This piece ties the top of a printing column together and carries the screw that sets the height at which the print head lands. From the point midway between two 25 mm guide shafts at x = ±160 mm (ends tapped M10), the uprights take M8 screws at x = ±236 mm, 12 mm in front and 58 mm behind. The height screw's nut, 22.05 mm in diameter under a 30 mm flange, is pressed in at the datum, so that it does not turn with the screw; a 12 mm rod tapped M6 hangs at x = 70 mm; two sheet guards hang from M4 screws at x = ±126 and ±144 mm, 34 mm in front. Covers stand 48 mm in front and 80 mm behind, the uprights end at ±268 mm with 40 mm front corners, and a knob leaves 17 mm of height. The head pulls down on the nut with 740 N, which the squeegee eases by 185 N at each print. Sixty are needed a year.

The squeegee's changing load matters more than strength, since it moves the landing height during a print. I mill the cap from 14 mm plate in 6061-T6.

Taken as a beam resting on the two shafts, it gives about 0.06 mm under 185 N. The full 740 N bend it with 740 × 320 / 4 = 59 N·m, and across the nut's hole that is 17 MPa.

The thickness also suits the screws. M10 heads, 10 mm high, sink flush over a 4 mm floor, and M8 heads over a 6 mm floor, so no screw head stands above the cap. The nut's flange rests on top, so the load presses it into its seat.

The guards' M4 threads are cut 10 mm deep from below and do not break through. The outline follows the uprights, with 40 mm front corners. The shafts' M10 screws have 1 mm of play in their holes, so the shafts can be set parallel before they are clamped.

The model, in OpenSCAD:

```openscad
// Column cap. x = 0 is midway between the guide shafts; y = 0 lies 88 mm in front of them,
// and y runs to the rear; z = 0 is the underside.

$fn = 192;
eps = 0.01;

PITCH = [[4, 0.7]];
CLEAR = [[6, 6.6], [8, 9], [10, 11]];
CAP_HEAD = [[6, 10], [8, 13], [10, 16]];  // ISO 4762: head
COLUMN_HALF = 268;
COLUMN_Y0 = 40;
COLUMN_Y1 = 168;
COLUMN_CAP_T = 14;
COLUMN_R = 40;
COLUMN_SCREWS = [for (s = [-1, 1], y = [76, 146]) [s * 236, y]];
SLOT_X = 135;
LIFT_SHAFT_Y = 88;
LIFT_SHAFTS = [for (s = [-1, 1]) [s * 160, LIFT_SHAFT_Y]];
SLOT_GUARD_SCREWS = [for (s = [-1, 1]) [s * 9, 54]];
COLUMN_SCREW_SEAT = 6;
LIFT_SHAFT_SEAT = 4;
HEIGHT_NUT_SEAT = 22;
STOP_ROD_X = 70;

module outline() {
    corner_r = 3;
    hull()
        for (s = [-1, 1]) {
            translate([s * (COLUMN_HALF - COLUMN_R), COLUMN_Y0 + COLUMN_R])
                circle(r = COLUMN_R);
            translate([s * (COLUMN_HALF - corner_r), COLUMN_Y1 - corner_r])
                circle(r = corner_r);
        }
}

module drill(a, b, d, centres) {
    for (c = centres)
        translate([c[0], c[1], a])
            cylinder(d = d, h = b - a);
}

// Blind tapped holes from the underside, drilled three pitches deeper than the thread.
module tap(depth, m, centres) {
    pitch = lookup(m, PITCH);
    drill(-eps, depth, m, centres);
    drill(-eps, depth + 3 * pitch, m - pitch, centres);
}

module counterbore(seat, m, centres) {
    drill(-eps, COLUMN_CAP_T + eps, lookup(m, CLEAR), centres);
    drill(seat, COLUMN_CAP_T + eps, lookup(m, CAP_HEAD) + 1, centres);
}

difference() {
    linear_extrude(COLUMN_CAP_T) outline();
    counterbore(COLUMN_SCREW_SEAT, 8, COLUMN_SCREWS);
    counterbore(LIFT_SHAFT_SEAT, 10, LIFT_SHAFTS);
    drill(-eps, COLUMN_CAP_T + eps, HEIGHT_NUT_SEAT, [[0, LIFT_SHAFT_Y]]);
    counterbore(COLUMN_SCREW_SEAT, 6, [[STOP_ROD_X, LIFT_SHAFT_Y]]);
    tap(10, 4, [for (s = [-1, 1], c = SLOT_GUARD_SCREWS) [s * SLOT_X + c[0], c[1]]]);
}
```
